Behind the hood of a sampler's housing, a piece is needed that closes the gap under the hood's roof and keeps drips of dilute acid out of the drive below. Taking distances back from the housing's front face and up from the bench, it rests on two end plates 309 mm apart and 8 mm thick, tops at 161.8, with M3 threads at 29 and 37 back; the roof's underside is at about 186 and reaches back to 36, and a moving post's front face passes at 51 back. It also carries a self-adhesive strip brush with a foot 5.5 mm wide, whose bristles sweep the post at 168.2 up, and the arm passes overhead at 194, sloping down behind 37 back to 173 at 50 back; 300 a year.

One bent sheet can be wall, gutter and slot edge at once. I use 1.2 mm steel, laser-cut, bent twice and powder-coated against the acid.

The front upstand closes the hood. It stands 22 mm back, well under the roof, and rises to 183.5, so a drip from the roof's edge falls behind it into the gutter. The floor lies on the end plates and is 324 mm long, so liquid runs out over both plates and not into the drive between them.

The rear lip rises to 168, 5 mm above the floor. It holds the liquid back and ends just under the bristles. Its back face is at 49.5, which leaves 1.5 mm to the post. The flat floor in front of the lip takes the brush's foot.

The two upstands stiffen the 309 mm span, so thin sheet is enough. Four 3.4 mm holes take the screws.

CAD program (build123d, mm):

```python
"""Hood back. Closes the hood from behind. It is a gutter that takes drips past the end plates, and its lip is the front edge of the arm's slot."""

from build123d import *

CLEAR = {3: 3.4, 4: 4.5, 5: 5.5}
SHEET, SHEET_R = 1.2, 1.2
UP = (0, 0, 1)
PLATE_X = 154.5
PLATE_T = 8
PLATE_MID = PLATE_X + PLATE_T / 2
CASE_TOP = 163
PLATE_TOP = CASE_TOP - SHEET
HOOD_SCREW_Y = (29, 37)
SLOT_Y, SLOT_LIP = (49.5, 60.5), 168  # the post's waist runs between the raised lips of the hood back and the rear panel
HOOD_HALF, HOOD_WALL_Y, HOOD_WALL_TOP = 162, 22, 183.5
HIGH = (Align.CENTER, Align.CENTER, Align.MAX)
CUT = Mode.SUBTRACT


def at(point, way=UP, x=None):
    """A place whose z axis points along way."""
    return Plane(point, x_dir=x, z_dir=way).location


def on(way, *points):
    """Places on a face that looks along way."""
    return Locations(*[at(p, way) for p in points])


def bore(d, depth):
    Cylinder(d / 2, depth, align=HIGH, mode=CUT)


def nearest(shapes, point):
    return shapes.sort_by_distance(point)[0]


def bent_section(corners, t, r):
    """The section of a bent sheet whose middle runs through corners."""
    pts = [Vector(*c) for c in corners]
    ways = [(b - a).normalized() for a, b in zip(pts, pts[1:])]
    normals = [Vector(-w.Y, w.X) for w in ways]
    shifts = [normals[0], *((a + b) / (1 + a.dot(b)) for a, b in zip(normals, normals[1:])), normals[-1]]
    left, right = ([p + s * (side * t / 2) for p, s in zip(pts, shifts)] for side in (1, -1))
    with BuildSketch() as s:
        Polygon(*right, *left[::-1], align=None)
        for k in range(1, len(pts) - 1):
            inner, outer = (left, right) if ways[k - 1].cross(ways[k]).Z > 0 else (right, left)
            fillet(nearest(s.vertices(), outer[k]), r + t)
            fillet(nearest(s.vertices(), inner[k]), r)
    return s.sketch


def hood_corners():
    wall, lip, z = HOOD_WALL_Y + SHEET / 2, SLOT_Y[0] - SHEET / 2, PLATE_TOP + SHEET / 2
    return [(wall, HOOD_WALL_TOP), (wall, z), (lip, z), (lip, SLOT_LIP)]


section = Plane.YZ * bent_section(hood_corners(), SHEET, SHEET_R)
with BuildPart() as p:
    extrude(section, amount=HOOD_HALF, both=True)
    with on(UP, *[(x, y, CASE_TOP) for x in (-PLATE_MID, PLATE_MID) for y in HOOD_SCREW_Y]):
        bore(CLEAR[3], SHEET)

result = p.part
```
